This closes the aft end of a subsea electronics tube at 30 bar and carries its sockets, 30 a year. The tube is 220 mm outside and 208 inside for 12, then 206 from 15 to 35 mm, with six M5 screws 8 mm in, every 60 degrees from 30; from its axis, M14 studs with 1 mm flats inwards stand at radius 74, 12, 34, 56 and 78 degrees above level each side, and 46 mm up; flats face port on another at that radius, 25 below to starboard, and on the M20 tether stud, 14 up between two M14x1.5 fittings 38 mm away. The M14 nuts inside need a tube spanner 27 mm in outside diameter; a 155 W, 104x50 mm converter takes M5 screws at ±32, 33 and 53 down, a leak probe M3 screws at ±8.5, 95.7 down and 34 in, and an earth screw (M4) and anode (M6) go anywhere.

Thirteen fittings with face seals need a flat plate, so thickness carries the pressure. Taken as a plain 20 mm plate held at radius 107, it sees 1.24 × 3.0 × (107/20)² = 106 MPa. A hole roughly doubles that to 212, under the 240 MPa yield of 6061-T6. The deep spigot ring stiffens the edge, but neighbouring holes add stress, so each cap is pressure-tested.

Flatted studs stand in milled D-holes, which set their angle and stop them turning under the nut. The recess inside has a radius of 90 mm, because the spanner reaches 87.5.

The converter lies directly on the floor, and aluminium passes its 155 W to the sea with a drop of about 4 K. Its threads are blind, like all the small ones.

Two 3.5 mm O-rings on a 205.9 mm spigot seal behind the screws. The cap is turned from a billet and anodised. The coat insulates, so the earth screw's seat and thread and the anode's thread are masked and stay bare.

The model, in CadQuery:

```python
"""Hull cap. z = 0 is its shoulder, on the tube's end, and z points aft; x points to starboard, and y up."""

import math
import cadquery as cq

PITCH = {2: 0.4, 3: 0.5, 4: 0.7, 5: 0.8, 6: 1, 8: 1.25, 10: 1.5, 12: 1.75}
TAP_DRILL = {3: 2.5, 4: 3.3, 5: 4.2, 6: 5, 8: 6.8, 10: 8.5, 12: 10.2}
RUN_OUT = 3  # pitches of drilled hole under a blind thread
C05 = 0.5
C1 = 1
SLIP = 0.1
SIDES = (-1, 1)
STEP_BACK = 0.2
HULL_Z = 135
HULL_R = 110
HULL_SEAT, HULL_SPIGOT_L, HULL_ROOM_R = 206, 34, 90  # H8/f7
HULL_ROOM_CORNER_R = 2
HULL_GROOVE_W = 4.8
HULL_GROOVE_DEEP = 2.8
HULL_GROOVES_IN = (17, 25)
HULL_SCREWS, HULL_SCREW_IN, HULL_SCREW_THREAD, HULL_RELIEF = 6, 8, 7.5, (1, 12, 15)
CAP_FLANGE, CAP_T = 12, 20  # thickness
PORT_THREAD = 14
PORT_R = 74
PORT_PLAY = 0.5
PORT_FLAT, FLAT_PLAY, FLAT_CORNER_R = 1, 0.15, 3  # each socket's stud has a flat, and stands in a D-hole that sets its angle
TETHER_THREAD = 20
PORT_ANGLES = {"lamp": 12, "vertical": 34, "bow": 56, "stern": 78}  # above the level, on each side
SOUNDER_PORT_ANGLE, CAMERA_PORT_UP, CENTRE_PORT_UP, CENTRE_PORT_PITCH = -25, 46, 14, 38
CAP_ANODE_R, CAP_ANODE_ANGLE, CAP_ANODE_THREAD = 78, 222, 10
CHASSIS_Z = 120
FLANGE_SCREW_Y = 32
FLANGE_SCREWS_DOWN = (18, 38)
FLANGE_THREAD = 11
EARTH_AT = 40
EARTH_THREAD = 8
PROBE_DOWN = 95.7
PROBE_SCREW = 8.5
PROBE_THREAD = 6


def polar(radius, angle):
    return radius * math.cos(math.radians(angle)), radius * math.sin(math.radians(angle))


def on(point, way):
    """A place whose z points along way."""
    return cq.Plane(origin=point, normal=way).location


def radial(radius, z, count, start):
    """Places round a cylinder that look outward."""
    angles = [start + 360 * k / count for k in range(count)]
    return [on((*polar(radius, angle), z), (*polar(1, angle), 0)) for angle in angles]


def tapped_hole(d, depth):
    """A blind metric thread with its tap drill's run-out."""
    pilot = cq.Workplane("XY").circle(TAP_DRILL[d] / 2).extrude(-(depth + RUN_OUT * PITCH[d]))
    return cq.Workplane("XY", origin=(0, 0, 1)).circle(d / 2).extrude(-(depth + 1)).union(pilot).val()


floor_z = CAP_FLANGE - CAP_T

PORTS = {(name, side): (side * polar(PORT_R, angle)[0], polar(PORT_R, angle)[1]) for name, angle in PORT_ANGLES.items() for side in SIDES}
PORTS |= {"sounder": polar(PORT_R, SOUNDER_PORT_ANGLE), "camera": (0, CAMERA_PORT_UP), "tether": (0, CENTRE_PORT_UP)}
PORTS |= {"depth": (-CENTRE_PORT_PITCH, CENTRE_PORT_UP), "vent": (CENTRE_PORT_PITCH, CENTRE_PORT_UP)}
TAPPED_PORTS = [PORTS["depth"], PORTS["vent"]]
SOCKET_PORTS = {port: at for port, at in PORTS.items() if port not in ("tether", "depth", "vent")}
PLUGS = {
    port: cq.Location((*at, floor_z), (0, 0, 1), 0 if port == "sounder" else math.degrees(math.atan2(at[1], at[0])))
    for port, at in SOCKET_PORTS.items()
}
CAP_ANODE = polar(CAP_ANODE_R, CAP_ANODE_ANGLE)
PROBE_SCREWS = [(side * PROBE_SCREW, -PROBE_DOWN) for side in SIDES]
FLANGE_SCREWS = [(side * FLANGE_SCREW_Y, CHASSIS_Z - HULL_Z - down) for side in SIDES for down in FLANGE_SCREWS_DOWN]

HULL_SPIGOT_R = (HULL_SEAT - SLIP) / 2
relief_deep, relief_wide, relief_lead = HULL_RELIEF
HULL_STEP_R = HULL_SPIGOT_R + relief_deep
DOME_GROOVES_Z = [-inset - HULL_GROOVE_W for inset in HULL_GROOVES_IN]


def d_hole(d):
    """For a stud with its flat toward -x."""
    r = (d + PORT_PLAY) / 2
    flat = PORT_FLAT - FLAT_PLAY - d / 2
    # centre of the upper corner's rounding, and where that meets the round
    u = flat + FLAT_CORNER_R
    v = math.sqrt((r - FLAT_CORNER_R) ** 2 - u**2)
    x, y = u * r / (r - FLAT_CORNER_R), v * r / (r - FLAT_CORNER_R)
    return (
        cq.Workplane("XY")
        .moveTo(x, -y)
        .threePointArc((r, 0), (x, y))
        .tangentArcPoint((flat, v), relative=False)
        .lineTo(flat, -v)
        .tangentArcPoint((x, -y), relative=False)
        .close()
        .extrude(CAP_T)
        .val()
    )


cap = (
    cq.Workplane("XZ")
    .moveTo(0, CAP_FLANGE)
    .lineTo(0, floor_z)
    .lineTo(HULL_ROOM_R - HULL_ROOM_CORNER_R, floor_z)
    .tangentArcPoint((HULL_ROOM_R, floor_z - HULL_ROOM_CORNER_R), relative=False)
    .lineTo(HULL_ROOM_R, -HULL_SPIGOT_L + C1)
    .lineTo(HULL_ROOM_R + C1, -HULL_SPIGOT_L)
    .lineTo(HULL_SPIGOT_R - C1, -HULL_SPIGOT_L)
    .lineTo(HULL_SPIGOT_R, -HULL_SPIGOT_L + C1)
    # over the step that fills the tube's mouth
    .lineTo(HULL_SPIGOT_R, STEP_BACK - relief_lead)
    .lineTo(HULL_STEP_R, STEP_BACK - relief_wide)
    .lineTo(HULL_STEP_R, 0)
    .lineTo(HULL_R - C05, 0)
    .lineTo(HULL_R, C05)
    .lineTo(HULL_R, CAP_FLANGE - C1)
    .lineTo(HULL_R - C1, CAP_FLANGE)
    .close()
    .revolve(360, (0, 0), (0, 1))
)

for z in DOME_GROOVES_Z:
    groove = (
        cq.Workplane("XY", origin=(0, 0, z))
        .circle(HULL_R)
        .circle(HULL_SPIGOT_R - HULL_GROOVE_DEEP)
        .extrude(HULL_GROOVE_W)
    )
    cap = cap.cut(groove)

for place in radial(HULL_STEP_R, -HULL_SCREW_IN, HULL_SCREWS, 30):
    cap = cap.cut(tapped_hole(5, HULL_SCREW_THREAD).moved(place))

for place in PLUGS.values():
    cap = cap.cut(d_hole(PORT_THREAD).moved(place))
cap = cap.cut(d_hole(TETHER_THREAD).moved(cq.Location((*PORTS["tether"], floor_z))))

for x, y in PROBE_SCREWS:
    cap = cap.cut(tapped_hole(3, PROBE_THREAD).moved(on((x, y, -HULL_SPIGOT_L), (0, 0, -1))))

cap = cap.faces(">Z").workplane(origin=(0, 0, CAP_FLANGE)).pushPoints(TAPPED_PORTS).hole(PORT_THREAD)

cap = cap.cut(tapped_hole(6, CAP_ANODE_THREAD).moved(cq.Location((*CAP_ANODE, CAP_FLANGE))))

for x, y in FLANGE_SCREWS:
    cap = cap.cut(tapped_hole(5, FLANGE_THREAD).moved(on((x, y, floor_z), (0, 0, -1))))

cap = cap.cut(tapped_hole(4, EARTH_THREAD).moved(on((EARTH_AT, EARTH_AT, floor_z), (0, 0, -1))))

result = cap
```
